Two small throttle knobs on the back of an air-driven seeder look alike, but one sets vacuum and the other vibration. Please design the label that carries the name of each.

It lies on a flat stainless panel, 1.2 thick. Take the knob's axis as datum. The label's centre is 36 above it. The knob is 10 across, and its panel nut is 16 across flats; fingers need about 10 mm free above the nut. The next knob is 136 to the side.

There is no load beyond wiping and hosing down, but it must stay on and readable in a wet shed for the machine's life. Yearly need: 600.

A sticker would lift under a hose, so this is a metal plate: stainless 304, laser-cut from 1.2 sheet and engraved, with no folding.

It measures 42 x 26. With its centre 36 above the knob, the lower edge is at 23. The nut's corners reach 9.2, so nearly 14 stays free for fingers. The corners are rounded to 1.5 so that they don't snag a cloth.

Four holes of 2.1 take rivets of 2. They sit 4 in from each edge, which puts them 34 x 18 apart and holds every corner down. Between the rivet heads a field of about 30 x 14 stays clear for the name.

A blank plate couldn't tell the two knobs apart, so each carries its name: VACUUM on 300 of the yearly 600 and VIBRATION on the other 300, engraved 0.2 deep in capitals about 4 high. The nine letters of VIBRATION take nearly the whole 30, but the rivet heads stand 5 above and below them, so nothing crowds the name. The program draws the plate for VIBRATION; with NAME set to VACUUM it draws the other.

CAD program (build123d, mm):

```python
"""Label. The origin is its centre, 36 above the knob's axis; its back lies on the panel at z = 0, and its name reads with y up."""

from build123d import *

SIDES = (1, -1)  # right, left
SKIN = 1.2
LABEL_W = 42
LABEL_H = 26
RIVET_HOLE = 2.1
RIVET_EDGE = 4
NAME = "VIBRATION"  # on half of the plates; "VACUUM" on the other half
NAME_SIZE = 5.6  # type size, for capitals about 4 high
NAME_DEEP = 0.2
LABEL_CORNERS = [(s * (LABEL_W / 2 - RIVET_EDGE), t * (LABEL_H / 2 - RIVET_EDGE)) for s in SIDES for t in SIDES]

with BuildPart() as label:
    with BuildSketch():
        RectangleRounded(LABEL_W, LABEL_H, 1.5)
        with Locations(*LABEL_CORNERS):
            Circle(RIVET_HOLE / 2, mode=Mode.SUBTRACT)
    extrude(amount=SKIN)
    with BuildSketch(Plane.XY.offset(SKIN)):  # the engraved name
        Text(NAME, NAME_SIZE, align=(Align.CENTER, Align.CENTER))
    extrude(amount=-NAME_DEEP, mode=Mode.SUBTRACT)

result = label.part
```
